This part holds the motor in a robot's shoulder drive and passes 500 N m of torque and 459 N m of tilt from gear to arm. Datum: its front contact face; lengths run rearward.
- Gear ring Ø135 against the datum: twelve M6 × 30 on Ø120 from 0°, heads at the rear.
- Seal plate Ø106, seat at 2.5.
- Stator Ø100, from 9.5 to 34.5, windings 6 longer each end.
- Bearing 40 × 52 × 7, from 44 to 51.
- Brake at 52.5: pilot Ø52 × 1.5, three M4 on Ø78 from 30°.
- Arm casting: face at 9, bore Ø108 × 8, twelve M5 on Ø132 at 7.5° from the M6, one 3 mm pin there at 172.5°. Room ahead of it: Ø143.
- Keys for twelve M5 screws pass on Ø132, 15° from the M6.
- Phase leads leave at 90°. A heat conductor lands on the rear face at 150°, with two M3, 48 mm out and 14 mm apart.

Air up to 45 °C; 500 a year.

Motor and electronics both shed heat here, so I use 6061, turned in one piece and then drilled and milled.

A Ø141.9 flange, 9 mm thick, lies between gear and casting. A 2 mm lip in front centres the gear ring. Twelve M6 at 10 kN pass 12 × 10 × 0.15 × 60 = 1,080 N m by friction, twice the peak. Their heads sink 0.4 mm below the casting's face, which leaves 2.6 mm under them.

Between stator and casting there are only 4 mm. The barrel is 3.9 mm thick at the pilot and 3 mm behind it. The stator is bonded in a Ø100.06 bore, against a 1 mm shoulder.

The rear wall's 10 mm add up from a 1.5 mm shoulder, the 7 mm bearing and the brake's 1.5 mm pilot, which shuts the bearing in. A 12 mm notch in the rear corner lets the phase leads out.

CAD program (CadQuery, mm):

```python
"""Motor housing 40. Its front contact face, the brief's datum, lies at z = 83; z runs rearward."""

import math
import cadquery as cq

BOND = 0.03  # a side, glue line of a round seat
WIDE_SLIP = 0.06  # a side, clearance where this housing sits in the casting's milled bore
RING_FIT = 0.01  # a side, round the bearings' outer rings: the front one slides, the rear one is set with retaining compound
LEAD_IN = 0.5
PITCH = {2: 0.4, 2.5: 0.45, 3: 0.5, 4: 0.7, 5: 0.8, 6: 1, 8: 1.25}
CLEAR = {2: 2.4, 2.5: 2.9, 3: 3.4, 4: 4.5, 5: 5.5, 6: 6.6, 8: 9}
HEAD = {2: 3.8, 2.5: 4.5, 3: 5.5, 4: 7, 5: 8.5, 6: 10, 8: 13}
DOWEL_D = 3
SPLINE_SCREWS = (12, 0)
BRAKE_SCREWS = (3, 30)
MOTOR_LEAD_ANGLE = 90
SPLINE_LIP = 2
REAR_WALL, REAR_SHOULDER = 10, 1.5
BRIDGE_ANGLE = 150
BRIDGE_R = (28.5, 44.5, 51.5)
BRIDGE_M = 3
BRIDGE_PITCH = 14
BRIDGE_THREAD = 6.5
CASE_M = 6
CUP_PLATE_R, CUP_PLATE_T = 53, 1.5  # the seal plate's rim, between gear and winding

m = 5  # screws and dowels of the bolt circles
screws = 12  # in each of the three sets on the outer circle
gear_r, bolt_r = 71, 66
spline_r, spline_bolt_r, spline_w = 67.5, 60, 17
hub_t, output_t = 16, 21.4
cup_l = 28.6  # of a cup gear, from its output face to the circular spline
bearing_r = 26
stator_r, stack, overhang = 50, 25, 6
flange_t, barrel_r = 9, 53
web_bore_r, web_t = 54, 8
lead_slot_w = 12
brake_bolt_r, brake_m = 39, 4

step = 360 / screws
mount_screws = (screws, step / 4)
rim_screws = (screws, step / 2)  # driven through the gear's spare holes
mount_dowel = (1, 180 - step / 4)

z_motor = hub_t + output_t + cup_l + spline_w
z_plate = z_motor + 1 + CUP_PLATE_T
z_stack = z_plate + 1 + overhang
z_web = z_motor + flange_t
z_stack_end = z_stack + stack
z_wall = z_stack_end + overhang + 2
z_bearing = z_wall + REAR_SHOULDER
z_brake = z_wall + REAR_WALL


def chamfered(points):
    """A closed outline in which each corner (r, z, c) is broken by c."""
    out = []
    for before, point, after in zip(points[-1:] + points[:-1], points, points[1:] + points[:1]):
        if len(point) == 2:
            out.append(point)
            continue
        for other in (before, after):
            share = point[2] / math.dist(point[:2], other[:2])
            out.append((point[0] + (other[0] - point[0]) * share, point[1] + (other[1] - point[1]) * share))
    return out


def holes(r, pattern, d, z0, z1):
    count, first = pattern
    return cq.Workplane("XY", origin=(0, 0, z0)).polarArray(r, first, 360, count).circle(d / 2).extrude(z1 - z0)


def motor_housing_mouth():
    """From the seal plate's seat outward: a lip round a cup gear's circular spline."""
    front, lip = z_motor - SPLINE_LIP, spline_r + RING_FIT
    return [(CUP_PLATE_R, z_plate), (CUP_PLATE_R, z_motor, 0.3), (lip, z_motor), (lip, front, LEAD_IN), (gear_r - WIDE_SLIP, front, 0.3)]


def motor_housing_profile():
    """The rear bearing locates the shaft: its outer ring is shut in between this shoulder and the brake's pilot."""
    seat, bore, land = bearing_r + RING_FIT, stator_r + BOND, z_web + web_t
    return [(seat, z_bearing), (bearing_r - 1.5, z_bearing), (bearing_r - 1.5, z_wall, 0.3), (stator_r - 1, z_wall), (stator_r - 1, z_stack_end),
            (bore, z_stack_end), (bore, z_plate, 0.3), *motor_housing_mouth(), (gear_r - WIDE_SLIP, z_web, LEAD_IN),
            (web_bore_r - WIDE_SLIP, z_web), (web_bore_r - WIDE_SLIP, land, 0.2), (barrel_r, land), (barrel_r, z_brake, LEAD_IN), (seat, z_brake, 0.3)]


def lead_slot():
    """The notch in the motor housing's rear corner by which the phase leads leave."""
    return (
        cq.Workplane("XY", origin=(0, 0, z_wall - 3))
        .transformed(rotate=(0, 0, MOTOR_LEAD_ANGLE))
        .center(stator_r + 11, 0)
        .slot2D(40, lead_slot_w)
        .extrude(20)
    )


def bridge_holes(d, depth):
    x = (BRIDGE_R[1] + BRIDGE_R[2]) / 2
    return (
        cq.Workplane("XY", origin=(0, 0, z_brake))
        .transformed(rotate=(0, 0, BRIDGE_ANGLE))
        .pushPoints([(x, -BRIDGE_PITCH / 2), (x, BRIDGE_PITCH / 2)])
        .circle(d / 2)
        .extrude(-depth)
    )


case_seat_z = z_web - CASE_M - 0.4

part = (
    cq.Workplane("XZ")
    .polyline(chamfered(motor_housing_profile()))
    .close()
    .revolve(360, (0, 0, 0), (0, 1, 0))
)

part = (
    part.cut(holes(spline_bolt_r, SPLINE_SCREWS, CLEAR[CASE_M], z_motor, z_web))
    .cut(holes(spline_bolt_r, SPLINE_SCREWS, HEAD[CASE_M] + 1, case_seat_z, z_web))
)
for pattern in (mount_screws, rim_screws, mount_dowel):
    part = part.cut(holes(bolt_r, pattern, CLEAR[m] + 0.5, z_motor - SPLINE_LIP, z_motor))

part = (
    part.cut(holes(bolt_r, mount_screws, m, z_motor, z_web))
    .cut(holes(bolt_r, rim_screws, CLEAR[m] + 0.5, z_motor, z_web))
    .cut(holes(bolt_r, mount_dowel, DOWEL_D, z_motor, z_web))
    .cut(holes(brake_bolt_r, BRAKE_SCREWS, brake_m, z_wall, z_brake))
    .cut(lead_slot())
    .cut(bridge_holes(BRIDGE_M, BRIDGE_THREAD))
    .cut(bridge_holes(BRIDGE_M - PITCH[BRIDGE_M], BRIDGE_THREAD + 2 * PITCH[BRIDGE_M]))
)

result = part
```
